- Shows the state of a valve's coil: carries light from a lamp on a circuit board out through a plastic hood.
- Must be seen from above and from behind.
- The hood's roof is PA6-GF30, 1.0 mm thick, with a window 2.2 wide and 3.6 long. Datum: the window's centre, roof's top face.
- A slot 0.2 deep and 2.2 wide runs from the window to the hood's rear edge, 3.3 behind the datum.
- The board's top lies 2.5 below the roof's top. Under the window, 0.7 behind the datum, the end of a contact pin stands 0.7 above the board.
- A second lens sits 4 mm to the side.
- Fitted from above, without glue or tools; must stay in on a vibrating machine.
- 240,000 a year.

Light has to leave in two directions, so the lens is a rib along the roof with a plug under its front part. The rib is 2.1 mm wide and 0.8 mm thick. It lies in the slot with 0.05 mm of play on each side and at its front end, stands 0.6 mm above the roof and runs out to the rear edge, where its end face shows from behind. Its long top edges are rounded at 0.5 mm.

The plug is 2.14 x 3.54 mm, 0.06 mm under the window each way. It holds by four crush ribs, two on each long side, 0.2 mm wide and 2.28 mm across, and a 0.2 mm chamfer at its lower end leads it in. It reaches 1.2 mm down from the slot's floor, through the roof, and ends 1.1 mm above the board and 0.4 mm above the contact pin.

A plain plug, 0.08 mm over the window each way, is too tight to fit without tools. In the stiff hood, 0.08 / 2.2 is a squeeze of 3.6%, or 85 MPa at a modulus of 2350 MPa, and polycarbonate yields at about 60 MPa. At 60 MPa on the 9.3 mm² that grip, with friction of 0.3, it takes some 170 N to push in. The four crush ribs grip on only 0.64 mm². At the same pressure and friction that takes about 12 N, and holds a lens of 0.02 g against any vibration.

Clear polycarbonate takes the press fit with less risk of cracking than acrylic. It is moulded in a plain two-plate tool, gated on the rear end, away from the faces that grip. That end also shows the light, so the gate is kept to 0.8 x 0.3 mm at the foot of the end face, about 15% of it, and is cut flush.

CAD program (FreeCAD, mm):

```python
"""Lens. A rib that runs out to the hood's rear edge, with a plug under it.

The origin is at the window's centre, on the slot's floor: 0.2 below the roof's top face. +Y points to the rear.
"""

import FreeCAD as App
import Part
from FreeCAD import Vector

VALVE_L = 88.7
LENS_Y = 85.4
LENS_W = 2.2
LENS_L = 3.6
RIB_PLAY = 0.05  # in the slot, on each side and at the front end
PLUG_W = LENS_W - 0.06
PLUG_L = LENS_L - 0.06
CRUSH_ACROSS = LENS_W + 0.08  # over the crush ribs, which the window squeezes
CRUSH_W = 0.2
CRUSH_Y = 1.2
LEAD_IN = 0.2

lens = Part.makeBox(LENS_W - 2 * RIB_PLAY, VALVE_L - LENS_Y + LENS_L / 2 - RIB_PLAY, 0.8,
                    Vector(-LENS_W / 2 + RIB_PLAY, -LENS_L / 2 + RIB_PLAY, 0))
top_edges = [e for e in lens.Edges
             if e.CenterOfMass.z > 0.79 and abs(e.CenterOfMass.x) > LENS_W / 4]
lens = lens.makeFillet(0.5, top_edges)

window = Part.makeBox(PLUG_W, PLUG_L, 1.2, Vector(-PLUG_W / 2, -PLUG_L / 2, -1.2))  # pressed into the window
window = window.makeChamfer(LEAD_IN, [e for e in window.Edges if e.CenterOfMass.z < -1.19])
for y in (-CRUSH_Y, CRUSH_Y):  # bars across the plug, whose ends stand out as crush ribs
    bar = Part.makeBox(CRUSH_ACROSS, CRUSH_W, 1.2, Vector(-CRUSH_ACROSS / 2, y - CRUSH_W / 2, -1.2))
    low_edges = [e for e in bar.Edges
                 if e.CenterOfMass.z < -1.19 and abs(e.CenterOfMass.x) > LENS_W / 4]
    window = window.fuse(bar.makeChamfer(LEAD_IN, low_edges))

result = lens.fuse(window).removeSplitter()
Part.show(result)
```
